- Covers a camping pot, lets steam out, and holds pasta back while the water is poured off.
- Datum: the pot's axis and the top of its rim, z up.
- Pot: 164 mm bore, 4.5 mm rolled rim, highest at 168.5 mm diameter. Rivet heads stand into the bore below z -10.
- Bracket sleeves beside the rim come no nearer than 87.3 mm to the axis.
- Packed, handles lie across the lid at z 5.6. A cartridge 110 mm across reaches up to z -11.8.
- A lifting ring's clip sits at the centre. It needs a flat 26 mm across and two 3.2 mm holes, 7.5 mm either side of the middle. Ring and clip stand 4.6 mm above their seat when folded, and rivet heads 1.8 mm below the sheet.
- It is lifted by the ring and pressed down by hand while draining.
- Steam, food, washing-up.
- 50,000 a year.

This lid must locate itself in the mouth and keep everything on top below the handles. I draw it from 0.76 mm aluminium 3003, emboss and pierce it, roll the rim and hard anodise it.

The wall is 163.2 mm across, 0.4 mm clear a side, and reaches 6.8 mm into the pot, above the rivet heads. The rolled rim rests on the pot's rim and is 172.6 mm across, inside the sleeves.

The centre panel is raised 3.5 mm from the gutter and domed 2 mm further. Its middle stays flat for the clip, at z -0.5, so the folded ring tops out near z 4, under the handles. The cartridge keeps over 8 mm below the panel and 5 mm below the gutter.

Five 3 mm holes, 6.1 mm apart, sit 62.5 mm from the centre, toward the pouring edge and clear of the panel's bends. Together they open only 35 mm², so draining is slow.

The part in CadQuery (millimetres):

```python
"""Lid."""

import math

import cadquery as cq

POT_R = 82
LID_T = 0.76  # sheet gauge
LID_PLAY = 0.4  # a side, in the pot's mouth
LID_R, LID_H, LID_CORNER, LID_CURL = 86.3, 4, 1.7, 260
RECESS, PANEL_RISE = 10, 3.5
PANEL_R, PANEL_FOOT_R, PANEL_BLEND = 66.5, 69.5, 2.5
CROWN, CROWN_KNEE, CROWN_BLEND = 2, 38, 650  # the panel is slightly domed, and flat under the clip
PANEL_Z = LID_H - RECESS + PANEL_RISE + CROWN
VENTS, VENT_D, VENT_R, VENT_STEP = 5, 3, 62.5, 5.6  # step in degrees
RIVET_HOLE = 3.2
CLIP_RIVET_Y = 7.5  # one each side of the middle


def arc_points(centre, radius, start, sweep):
    """Start, middle and end of an arc, each with the normal on the left of the line."""
    side = -1 if sweep > 0 else 1
    points = []
    for angle in (start, start + sweep / 2, start + sweep):
        out = cq.Vector(math.cos(angle), math.sin(angle))
        points.append((centre + out * radius, out * side))
    return points


def lid_line():
    """The middle of the lid's sheet: panel, gutter, wall and rolled rim, which sits on the pot's."""
    centre, floor, top = (z - LID_T / 2 for z in (PANEL_Z, LID_H - RECESS, LID_H))
    wall, corner = POT_R - LID_PLAY - LID_T / 2, LID_CORNER + LID_T / 2
    panel = [(0, centre), (CROWN_KNEE, centre), (PANEL_R, centre - CROWN), (PANEL_FOOT_R, floor)]
    rim = [(wall, floor), (wall, top), (LID_R - LID_H / 2, top)]
    points = [cq.Vector(*p) for p in panel + rim]
    radii = [CROWN_BLEND, PANEL_BLEND, PANEL_BLEND, corner, corner]

    line = [(points[0], cq.Vector(0, 1))]
    for before, p, after, r in zip(points, points[1:], points[2:], radii):
        u, v = (p - before).normalized(), (after - p).normalized()
        turn = math.atan2(u.x * v.y - u.y * v.x, u.dot(v))
        side = math.copysign(1, turn)
        start = p - u * (r * math.tan(abs(turn) / 2))
        middle = start + cq.Vector(-u.y, u.x) * (side * r)
        line += arc_points(middle, r, math.atan2(u.y, u.x) - side * math.pi / 2, turn)

    curl_r = (LID_H - LID_T) / 2
    line += arc_points(points[-1] - cq.Vector(0, curl_r), curl_r, math.pi / 2, -math.radians(LID_CURL))
    return line


line = lid_line()
t = LID_T

# a start point, then a straight and an arc (start, middle, end) for each bend
upper = [(p + n * (t / 2)).toTuple()[:2] for p, n in line]
lower = [(p - n * (t / 2)).toTuple()[:2] for p, n in reversed(line)]

profile = cq.Workplane("XZ").moveTo(*upper[0])
for i in range(1, len(upper), 3):
    profile = profile.lineTo(*upper[i]).threePointArc(upper[i + 1], upper[i + 2])
profile = profile.lineTo(*lower[0])
for i in range(0, len(lower) - 1, 3):
    profile = profile.threePointArc(lower[i + 1], lower[i + 2]).lineTo(*lower[i + 3])

shell = profile.close().revolve(360, (0, 0, 0), (0, 1, 0))

result = (
    shell.copyWorkplane(cq.Workplane("XY", origin=(0, 0, LID_H)))
    .polarArray(VENT_R, 90 - VENT_STEP * (VENTS - 1) / 2, VENT_STEP, VENTS, fill=False)
    .hole(VENT_D)
    .pushPoints([(0, -CLIP_RIVET_Y), (0, CLIP_RIVET_Y)])
    .hole(RIVET_HOLE)
)
```
